This pinion sits on a servo motor's shaft and drives the swivel axis of a robot arm, through a larger gear and a reducer.

- Mate: 77 teeth, module 2, 20°, tempered steel, 16 mm wide, at 99 mm centres. Its face lies 38 to 54 mm from the motor's flange.
- The mate's teeth are thinned by 0.08 mm. Seat tolerances can take up another 0.04 of play; the pair must never bind.
- Shaft: 22 mm, shoulder 17 mm from the flange, end at 54 mm, 6 mm key standing 2.5 mm proud, M6 thread in the end.
- The pinion goes in on its motor, through a 50 mm bore.
- 13 N m at peak, reversing all day, up to 3,700 rpm, in grease.
- Yearly need: 300.

Centres of 99 mm at module 2 fix the sum at 99 teeth, so the pinion has 22 and the ratio is 3.5. Its tips are 48 mm across and pass the 50 mm bore.

The load is light: 13 N m on a 22 mm radius is 590 N, about 55 MPa at the tooth root. Wear decides instead, as each tooth meets the mate 3.5 times for every turn of the big gear. Hence 16MnCr5, hobbed and case-hardened, with the flanks and bore ground afterwards so that the teeth run true to the shaft.

The teeth are 19 mm wide and overlap the mate by 2 mm on one side and 1 on the other. A 19 mm hub carries them out from the shaft's shoulder. At 36 mm it is smaller than the 39 mm root circle, so the hob runs out over it freely. The pinion ends 1 mm past the shaft, and an end washer can therefore clamp it. Its teeth are also thinned by 0.08, which leaves at least 0.12 mm of play.

CAD program (CadQuery, mm):

```python
"""J1 pinion, for the swivel axis. z = 0 is the hub's end on the shaft's shoulder, 17 mm from the motor's flange; z points away from the motor."""

import math
import cadquery as cq

KEY_RISE = {3: 1.2, 5: 2, 6: 2.5}  # DIN 6885: a key's height above its shaft
J1_MODULE = 2
J1_TEETH = 22


def polar(radius, angle):
    return radius * math.cos(math.radians(angle)), radius * math.sin(math.radians(angle))


def flank(module, teeth, backlash):
    """(radius, half the tooth's angle) up an involute flank of 20 degrees."""
    pitch, pressure = module * teeth / 2, math.radians(20)
    base = pitch * math.cos(pressure)
    low, rows = max(base, pitch - 1.25 * module), []
    for k in range(5):
        r = low + (pitch + module - low) * k / 4
        a = math.acos(base / r)
        rows.append((r, math.degrees((math.pi * module / 2 - backlash) / 2 / pitch + math.tan(pressure) - pressure - math.tan(a) + a)))
    return rows


J1_BACKLASH = 0.08


def gear_sketch(module, teeth, backlash):
    """A spur gear's outline, with a tooth on +x."""
    rows, root = flank(module, teeth, backlash), module * (teeth / 2 - 1.25)
    pitch, foot = 360 / teeth, rows[0][1]
    outline = cq.Workplane("XY").moveTo(*polar(root, -foot))
    for k in range(teeth):
        mid = k * pitch
        up = [polar(r, mid - a) for r, a in rows]
        down = [polar(r, mid + a) for r, a in rows[::-1]]
        outline = (
            outline.lineTo(*up[0])
            .spline(up[1:], includeCurrent=True)
            .threePointArc(polar(rows[-1][0] + 0.05, mid), down[0])
            .spline(down[1:], includeCurrent=True)
            .lineTo(*polar(root, mid + foot))
            .threePointArc(polar(root, mid + pitch / 2), polar(root, mid + pitch - foot))
        )
    return outline.close()


bore, key = 22, 6
hub, start, end = 36, 19, 38  # the hub runs from z = 0 to the start of the teeth
edge = 0.3

bore_r, hub_r, tip_r = bore / 2, hub / 2, J1_MODULE * (J1_TEETH + 2) / 2
keyway_top = bore_r + KEY_RISE[key] + 0.2

blank = (
    cq.Workplane("XZ")
    .polyline([
        (bore_r + edge, 0),
        (hub_r - edge, 0),
        (hub_r, edge),
        (hub_r, start),
        (tip_r - edge, start),
        (tip_r, start + edge),
        (tip_r, end - edge),
        (tip_r - edge, end),
        (bore_r + edge, end),
        (bore_r, end - edge),
        (bore_r, edge),
    ])
    .close()
    .revolve(360, (0, 0, 0), (0, 1, 0))
)

teeth = gear_sketch(J1_MODULE, J1_TEETH, J1_BACKLASH).extrude(end)
keyway = cq.Workplane("XY").box(keyway_top, key, end, centered=(False, True, False))

result = blank.intersect(teeth, clean=True).cut(keyway)
```
